A servo measures its output angle with a potentiometer under the output gear. This part joins the two, and any slack in it becomes a position error.

- Potentiometer shaft: 2 mm across, 1.5 mm over one flat, the flat 2.4 mm long.
- Gear socket: D-shaped, 4 mm across, 3.5 mm over the flat and 2.4 mm deep, on the same axis. Both flats face the same way.
- The part stays in the gear. The gear is then lowered onto the shaft out of sight, so the shaft must find its way in, and in one position only.
- Load: the potentiometer's friction alone, back and forth through half a turn.
- Small errors in shaft size must not bring back slack.
- 200,000 a year.

The load is tiny but slack is not allowed, so the part should be slightly soft and a press fit on both sides. Acetal moulds accurately at this size and yields without cracking.

Outside it is a D of 4.06 mm, 3.56 over the flat, which gives 0.06 mm of press in the socket. At 2.1 mm high it sits just inside the 2.4 mm depth. A 0.3 mm chamfer leads it in.

The bore is a D too, 0.15 mm larger than the shaft, so it never binds all round. Four small ribs stand in it, two on the round side and two on the flat. Each overlaps the shaft by 0.05 mm and flattens as the shaft enters, which takes up the size error of both parts.

A conical mouth, 2.75 mm wide at the face, catches the shaft when the gear comes down blind.

The model, in build123d:

```python
"""Sensor coupling. D-shaped outside and inside."""

from build123d import *

LEAD_IN = 0.3  # the chamfer outside, and how far the mouth widens beyond the bore's round side
KEY = (4, 3.5)
COUPLING_H, COUPLING_PLAY, COUPLING_PRESS = 2.1, 0.15, 0.06  # play on the shaft, press in the socket
CRUSH_R, CRUSH = 0.25, 0.05  # ribs that flatten on the shaft, so that the sensor has no backlash
POT_SHAFT, POT_FLAT = 2, 1.5
UP = (Align.CENTER, Align.CENTER, Align.MIN)


def both_sides(x, y):
    return [(x, y), (x, -y)]


def flatted(d, across):
    """A round with one flat toward +X."""
    with BuildSketch() as section:
        Circle(d / 2)
        with Locations((across - d / 2, 0)):
            Rectangle(d, d, align=(Align.MIN, Align.CENTER), mode=Mode.SUBTRACT)
    return section.sketch


def coupling_mouth():
    """Leads the potentiometer's shaft in."""
    with BuildPart() as mouth:
        Cone((POT_SHAFT + COUPLING_PLAY) / 2 + LEAD_IN, POT_FLAT - POT_SHAFT / 2 - 2 * CRUSH, POT_SHAFT - POT_FLAT + LEAD_IN, align=UP)
    return mouth.part


key_d, key_across = (size + COUPLING_PRESS for size in KEY)
with BuildPart() as coupling:
    with BuildSketch():
        add(flatted(key_d, key_across))
    extrude(amount=COUPLING_H)
    chamfer(coupling.edges().group_by(Axis.Z)[-1], LEAD_IN)
    with BuildSketch():
        add(flatted(POT_SHAFT + COUPLING_PLAY, POT_FLAT + COUPLING_PLAY))
        with PolarLocations(POT_SHAFT / 2 - CRUSH + CRUSH_R, 2, start_angle=135, angular_range=180):
            Circle(CRUSH_R, mode=Mode.SUBTRACT)
        with Locations(both_sides(POT_FLAT - POT_SHAFT / 2 - CRUSH + CRUSH_R, POT_SHAFT / 4)):
            Circle(CRUSH_R, mode=Mode.SUBTRACT)
    extrude(amount=COUPLING_H, mode=Mode.SUBTRACT)
    add(coupling_mouth(), mode=Mode.SUBTRACT)

result = coupling.part
```
